On our multicopter's motors, six M5 x 40 screws hold the propeller on a 40 mm motor face. We need the piece that lies between the screw heads and the propeller's hub and spreads their load. The yearly number is 16.

All sizes are from the shaft's axis and the motor face. The shaft stands 43 mm out of the face: 20.5 mm of plain 10 mm pilot, a 3 mm groove 8 mm across, then M10 thread to the end. The screws lie on a 29 mm circle, with heads 8.5 mm across. Hubs are 20 to 28 mm thick. With the thickest one, each screw must still hold at least 7.5 mm of thread behind the motor face, and an M10 nut, 19 mm across, needs at least 10 mm on the shaft above your piece.

The propeller takes 14.8 N m and pulls with 340 N at 5500 rpm, so the piece must run true. It is handled at every propeller change, in a dry hall.

The thickest hub sets the height. The screws leave 40 - 28 - 7.5 = 4.5 mm and the shaft leaves 43 - 28 - 10 = 5 mm. I choose 4 mm.

The disc is 40 mm across, like the motor face, so it presses on the hub over the same area. That leaves 2.75 mm outside the six 5.5 mm holes. The 10.2 mm bore centres it within 0.1 mm on the plain pilot. Under thicker hubs it sits on the thread, whose crests may measure only 9.73 mm, so there it can lie 0.24 mm off. The disc weighs 11 g, and at 5500 rpm that makes less than 1 N, so the imbalance stays small.

Friction carries the torque: 14.8 N m at 14.5 mm is 1020 N. At a coefficient of 0.15 that takes 6.8 kN of clamping, and with the 340 N pull 7.1 kN, or 1.2 kN a screw. Under a head that makes about 36 MPa, well within what 6061-T6 stands, so steel would only add turning mass.

The disc is turned and parted off from bar, with its bore made on the lathe so that it runs true to the rim. The six holes are drilled in a jig. Black anodising protects it from wear in handling.

CAD program (build123d, mm):

```python
"""Clamp washer. Squeezes a propeller's hub of 20 to 28 against the motor face. At 28 the M5 x 40 screws still hold 8 of thread, and the M10 nut 11.
z = 0 is the face that lies on the hub, 20 to 28 above the motor face."""

from build123d import *

M5_CLEAR = 5.5
HUB_D = 40
PILOT_D, PROP_PCD, PROP_SCREWS = 10, 29, 6  # the propeller face of a 100 cc model engine
CLAMP_T = 4
CLAMP_BORE = PILOT_D + 0.2
BOTTOM = (Align.CENTER, Align.CENTER, Align.MIN)
thickness = CLAMP_T

with BuildPart() as part:
    Cylinder(HUB_D / 2, thickness, align=BOTTOM)
    Hole(CLAMP_BORE / 2)
    with PolarLocations(PROP_PCD / 2, PROP_SCREWS):
        Hole(M5_CLEAR / 2)

result = part.part
```
